- Closes one corner of a fitted rain cover for a hopper. The cover is a single cross-shaped cloth whose four flaps hang down, which leaves each corner open.
- Datum: the upright axis of the rim's corner, 50 mm in radius. The rim's top edge is rounded by 16 mm.
- The cover's cloth is 1 mm thick; its outer face lies 1.5 mm outside the rim's sides and 1 mm above its top. Its cut edges run through the datum axis, square to each other, across the top and down both flaps.
- The flaps end 37 mm below the top's outer face. An elastic tape is sewn inside the lower edge.
- Rain must not enter, and the corner is stretched over the rim each time.
- Four per cover: 80,000 a year, one cutting tool.

The patch bends two ways at once, round the corner and over the top edge, so flat cloth can't simply be laid on. I use the same sort of coated cloth as the cover, 1 mm thick, darted and eased over a pad shaped like the corner, then sewn on.

Its inside follows the cover's outer face: 51.5 mm in radius round the corner and 17 mm over the edge. It therefore lies smooth on the cloth and doesn't pull the flaps inward.

It laps the top and both flaps by 10 mm, enough for a seam clear of the cut edges, and it lies outside them. The lap alone doesn't keep rain out: water that runs across the top to the corner meets the patch's edge and can creep under it, and each stitch is a hole. After sewing, the patch's edges, the lap's stitches and the darts must therefore be sealed with a flexible seam sealer that suits the cloth's coating. It reaches down to the flaps' lower edge, where the tape can be sewn to it too. The two sides of the corner are alike, so one shape fits all four.

The part in OpenSCAD (millimetres):

```openscad
// Corner patch. It laps the top and two flaps and closes the corner between them.

$fn = 192;

TOP_Z = 581;
RIM_R = 50;
RIM_ROUND = 16;
CLOTH = 1;
LAP = 10;
COVER_PLAY = 0.5;
SKIRT_Z = 545;

eps = 0.1;

// Half section of the rounded corner, from its axis out to the skirt.
module rim_section(t, over = 0) {
    r = RIM_R + COVER_PLAY + t;
    h = TOP_Z + t - SKIRT_Z;
    round_r = RIM_ROUND + t;
    steps = $fn / 4;
    polygon(concat(
        [[0, -over], [r, -over]],
        [for (i = [0 : steps])
            let (a = 90 * i / steps)
            [r - round_r + round_r * cos(a), h - round_r + round_r * sin(a)]],
        [[0, h]]
    ));
}

// The corner of all that lies within t outside the cloth's inner face.
// over lengthens it past the open sides and the bottom.
module cover_pad(t, over = 0) {
    hull()
        for (x = [-LAP - over, 0], y = [-LAP - over, 0])
            translate([x, y, 0])
                rotate_extrude(angle = 90)
                    rim_section(t, over);
}

module patch() {
    difference() {
        cover_pad(2 * CLOTH);
        cover_pad(CLOTH, eps);
    }
}

patch();
```
